We need a pulley that drives a 50 mm wide AT10 belt, moving it 380 mm a turn. Take the face of the shaft's collar as zero and measure along the shaft, away from the collar.

The shaft is 40 in diameter and the collar 50; the collar sets the pulley's position. A keyless clamping set, 65 outside and 31 long, sits from 11.5 to 42.5, right under the belt's middle at 27. Its screws are tightened from the end away from the collar. The housing's walls are at −3 and 57. The belt is guided sideways elsewhere.

Peak torque is 250 Nm in both directions, the belt's pull up to 12.5 kN, and the speed up to 790 rpm. Position accuracy depends on the teeth running true to the shaft. Make it for 400 a year.

At a 10 mm pitch, 380 mm a turn means 38 teeth. Toothed AT10 bar can be had in aluminium, so I saw slices from it and cut no teeth. Each slice is held in jaws that close on its teeth while it is bored, which makes the bore true to what the belt runs on.

The width is 54: 2 mm more than the belt each side, and 3 mm clear of the housing's walls. It needs no flanges, as the belt is guided elsewhere.

A 65 H8 bore, 44 deep, takes the clamping set from the open end. About 24 mm of metal remains between it and the tooth roots to resist the set's pressure. At the collar end a 10 mm web stays, with a 42 hole that clears the shaft. The web butts on the 50 mm collar, so the pulley finds its place before the clamp is tightened.

The part in FreeCAD (millimetres):

```python
"""Drive pulley. Origin: on the axis, at the open end; Z points toward the collar, whose face is at Z = 54."""

import math
import FreeCAD as App
import Part
from FreeCAD import Vector

LEAD_IN = 0.5
TOOTH_ANGLE = 25
PULLEY_TEETH, PULLEY_D, PULLEY_W = 38, 119.1, 54  # ISO 17396: AT10
GROOVE_DEPTH, GROOVE_ROOT, ROOT_R, TIP_R = 2.6, 5, 0.4, 0.8  # the low-backlash gap
LOCK_D = 65
PULLEY_WEB, WEB_BORE = 10, 42  # the pulley stops on the shaft's collar


def flipped(p):
    return Vector(p.x, -p.y, p.z)


def line(start, end):
    return Part.LineSegment(start, end).toShape()


def arc(center, start, end):
    """The shorter arc around center."""
    middle = (start - center) + (end - center)
    middle.normalize()
    return Part.Arc(start, center + middle * (start - center).Length, end).toShape()


def pulley_section():
    """AT10 toothed bar."""
    radius = PULLEY_D / 2
    root = radius - GROOVE_DEPTH
    angle = math.radians(TOOTH_ANGLE)
    pitch = 360 / PULLEY_TEETH

    # One flank of the groove on +X, from its root corner outward
    corner = Vector(root, GROOVE_ROOT / 2, 0)
    flank = Vector(math.cos(angle), math.sin(angle), 0)
    into_tooth = Vector(-math.sin(angle), math.cos(angle), 0)

    # Root fillet, tangent to the groove's floor and flank
    setback = ROOT_R * math.tan((math.pi / 2 - angle) / 2)
    floor_end = corner - Vector(0, setback, 0)
    flank_start = corner + flank * setback
    root_center = floor_end + Vector(ROOT_R, 0, 0)

    # Tip fillet, tangent to the flank and the outer circle
    offset = corner + into_tooth * TIP_R
    along = offset.dot(flank)
    reach = -along + math.sqrt(along**2 - offset.dot(offset) + (radius - TIP_R) ** 2)
    flank_end = corner + flank * reach
    tip_center = offset + flank * reach
    tip_end = tip_center * (radius / (radius - TIP_R))

    next_tip = App.Rotation(Vector(0, 0, 1), pitch).multVec(flipped(tip_end))
    tooth = [
        arc(flipped(tip_center), flipped(tip_end), flipped(flank_end)),
        line(flipped(flank_end), flipped(flank_start)),
        arc(flipped(root_center), flipped(flank_start), flipped(floor_end)),
        line(flipped(floor_end), floor_end),
        arc(root_center, floor_end, flank_start),
        line(flank_start, flank_end),
        arc(tip_center, flank_end, tip_end),
        arc(Vector(0, 0, 0), tip_end, next_tip),
    ]
    edges = [
        edge.rotated(Vector(0, 0, 0), Vector(0, 0, 1), i * pitch)
        for i in range(PULLEY_TEETH)
        for edge in tooth
    ]
    return Part.Face(Part.Wire(edges))


pulley = pulley_section().extrude(Vector(0, 0, PULLEY_W))

pulley = pulley.cut(Part.makeCylinder(LOCK_D / 2, PULLEY_W - PULLEY_WEB))
pulley = pulley.cut(Part.makeCone(LOCK_D / 2 + LEAD_IN, LOCK_D / 2, LEAD_IN))

pulley = pulley.cut(Part.makeCylinder(WEB_BORE / 2, PULLEY_WEB, Vector(0, 0, PULLEY_W - PULLEY_WEB)))
pulley = pulley.cut(Part.makeCone(WEB_BORE / 2, WEB_BORE / 2 + LEAD_IN, LEAD_IN, Vector(0, 0, PULLEY_W - LEAD_IN)))

result = pulley
Part.show(result)
```
